A fraction collector's tower needs a top that also holds its control panel, 300 times a year. With x from the middle, y from the tower's front face and z from the bench, it runs from a slot's upper edge at z 175.5 up to z 212, slopes back at 28 degrees to z 245 and ends at y 97.5 on a rear cover with M3 screws at x ±50 and ±150, z 236.5, beside an M4 earth stud at x 120; side plates 346 mm apart have blind M3 threads at (y, z) = (13.4, 186.8) and (62.8, 213.1). Measured up the slope from its lower edge, three 20 mm high displays centred at 34 are 51, 39 and 26 mm wide at x -133.5, -75.5 and -30, keys of 14 x 13 mm sit at 24.5 (x 26, 44, 62, 80, 116, 134, 152) and 43.5 (x 26, 44, 62, 80, 134), and their board, 12 mm under the face, is held at 14 and 54, x -155, -50, 53 and 143.

One folded sheet gives front, slope, top and rear edge without a joint for drips to enter. I use 1.5 mm aluminium 5052, laser-cut with all the panel's openings and then bent.

The key openings are 0.3 mm larger than the keys on each side, so the keys move freely. The display windows are cut to size. Eight 4.2 mm holes take pressed-in standoffs for the board, which leaves the panel's face free for an overlay.

The side plates' threads lie 28.5 mm under the slope, well below the board. A flange 34 mm deep reaches down to them on each side. It is 54 mm long on a slope of 70.3, so it stops about 8 mm short of both bends; an ear runs forward from it to the front screw.

The slot's edge turns back 9 mm for stiffness. At the rear a 14 mm flange takes the cover's nuts and the earth stud. The width of 345.4 mm leaves 0.3 mm a side for the coating.

The model, in build123d:

```python
"""Hood."""

import math
from build123d import *

CLEAR = {3: 3.4, 4: 4.5}
CLINCH_HOLE = 4.2  # M3 self-clinching nuts and standoffs
INNER = 173  # half the width between the cheeks
SKIN = 1.5  # the housing's sheet, and its inside bend radius
RELIEF = 1.5
SLOT_HIGH = 175.5
SLOT_RETURN = 9
KNEE_Z, TOP_Z, BACK_Y = 212, 245, 99
PANEL_ANGLE = 28
PANEL_L = (TOP_Z - KNEE_Z) / math.sin(math.radians(PANEL_ANGLE))
PANEL_RUN = PANEL_L * math.cos(math.radians(PANEL_ANGLE))
PANEL = Plane((0, 0, KNEE_Z), (1, 0, 0), (0, -math.sin(math.radians(PANEL_ANGLE)), math.cos(math.radians(PANEL_ANGLE))))
EDGE_GAP = 0.3
SHEET_HALF = INNER - EDGE_GAP  # every sheet stays clear of the cheeks, for the coats and the bends' tolerance
BACK_FLANGE = 14
HOOD_FLANGE = 34
HOOD_FLANGE_L = 54
HOOD_SCREW_IN = 5.5
HOOD_SCREWS = [tuple(PANEL.from_local_coords((0, s, HOOD_SCREW_IN - HOOD_FLANGE)))[1:] for s in (0, 56)]  # before and behind the display board
BACK_SCREWS_X, BACK_SCREW_IN = (-150, -50, 50, 150), 8.5
BACK_HIGH = [(x, TOP_Z - BACK_SCREW_IN) for x in BACK_SCREWS_X]
PANEL_MID = 34
WINDOW_H = 20
WINDOWS = [(-133.5, 51, 4), (-75.5, 39, 3), (-30, 26, 2)]  # middle, width, digits
KEY_W = 14
KEY_H = 13
KEY_PLAY = 0.3
KEY_FIRST, KEY_PITCH, KEY_ROWS = 26, 18, (PANEL_MID - 9.5, PANEL_MID + 9.5)
GREY_KEYS = [(KEY_FIRST + k * KEY_PITCH, s) for s in KEY_ROWS for k in range(4)]
BLUE_KEYS = [(KEY_FIRST + k * KEY_PITCH, KEY_ROWS[row]) for k, row in ((5, 0), (6, 0), (7, 0), (6, 1))]
KEYS = GREY_KEYS + BLUE_KEYS
DISPLAY_HOLES = [(x, s) for x in (-155, -50, 53, 143) for s in (-20, 20)]
EARTH_STUD = (4, 10)
HOOD_EARTH = (120, TOP_Z - BACK_SCREW_IN)
HIGH = (Align.CENTER, Align.CENTER, Align.MAX)
RIGHT = (1, 0, 0)
BACK = (0, 1, 0)


def facing(way, *point):
    """A place whose z axis points this way."""
    return Location(Plane(point, z_dir=way))


def nearest(sketch, point):
    return sketch.vertices().sort_by_distance(tuple(point))[0]


def strip(path, t, r=None):
    """The section of a folded sheet: the metal lies to the left of the path, r is the inside radius."""
    path, r = [Vector(p) for p in path], r or t
    ways = [(b - a).normalized() for a, b in zip(path, path[1:])]
    lefts = [Vector(-w.Y, w.X) for w in ways]
    other = [p + (a + b) * t / (1 + a.dot(b)) for p, a, b in zip(path, lefts[:1] + lefts, lefts + lefts[-1:])]
    with BuildSketch() as section:
        Polygon(*[(p.X, p.Y) for p in path + other[::-1]], align=None)
        for k in range(1, len(path) - 1):
            outer, inner = (path[k], other[k]) if ways[k - 1].cross(ways[k]).Z > 0 else (other[k], path[k])
            fillet(nearest(section, outer), r + t)
            fillet(nearest(section, inner), r)
    return section.sketch


def bore(d, depth):
    """A flat-ended hole, down from each of the current places."""
    Cylinder(d / 2, depth, align=HIGH, mode=Mode.SUBTRACT)


def panel_openings():
    """Display windows and key holes, on the panel."""
    with BuildSketch() as openings:
        for x, width, _ in WINDOWS:
            with Locations((x, PANEL_MID)):
                RectangleRounded(width, WINDOW_H, 0.8)
        with Locations(*KEYS):
            RectangleRounded(KEY_W + 2 * KEY_PLAY, KEY_H + 2 * KEY_PLAY, 1.5)
    return openings.sketch


back, start = BACK_Y - SKIN, (PANEL_L - HOOD_FLANGE_L) / 2
with BuildPart() as hood:
    with BuildSketch(Plane.YZ):
        add(strip([(back, TOP_Z - BACK_FLANGE), (back, TOP_Z), (PANEL_RUN, TOP_Z), (0, KNEE_Z), (0, SLOT_HIGH), (SLOT_RETURN, SLOT_HIGH)], SKIN))
    extrude(amount=SHEET_HALF)
    with BuildSketch(PANEL):  # room and reliefs for the side flange, under the overlay
        with Locations((SHEET_HALF, PANEL_L / 2)):
            Rectangle(4 * SKIN, HOOD_FLANGE_L)
        with Locations((SHEET_HALF, start - RELIEF / 2), (SHEET_HALF, PANEL_L - start + RELIEF / 2)):
            SlotOverall(4 * SKIN + 2 * RELIEF, RELIEF)
    extrude(amount=-SKIN, mode=Mode.SUBTRACT)
    with BuildSketch(Plane(PANEL.from_local_coords((0, start, 0)), RIGHT, -PANEL.y_dir)):
        add(strip([(SHEET_HALF, -HOOD_FLANGE), (SHEET_HALF, 0), (SHEET_HALF - 3 * SKIN, 0)], SKIN))
    extrude(amount=-HOOD_FLANGE_L)
    with Locations(Location(PANEL) * Pos(SHEET_HALF, -HOOD_SCREW_IN, -HOOD_FLANGE)):  # an ear reaches forward to the front screw
        Box(SKIN, start + HOOD_SCREW_IN, 2 * HOOD_SCREW_IN, align=(Align.MAX, Align.MIN, Align.MIN))
    with Locations(*[facing(RIGHT, SHEET_HALF, y, z) for y, z in HOOD_SCREWS]):
        bore(CLEAR[3], SKIN)
    mirror(about=Plane.YZ)
    with BuildSketch(PANEL):
        add(panel_openings())
        with Locations(*[(x, PANEL_MID + s) for x, s in DISPLAY_HOLES]):
            Circle(CLINCH_HOLE / 2)
    extrude(amount=-SKIN, mode=Mode.SUBTRACT)
    with Locations(*[facing(BACK, x, back, z) for x, z in BACK_HIGH]):
        bore(CLINCH_HOLE, SKIN)
    with Locations(facing(BACK, HOOD_EARTH[0], back, HOOD_EARTH[1])):
        bore(EARTH_STUD[0], SKIN)

result = hood.part
```
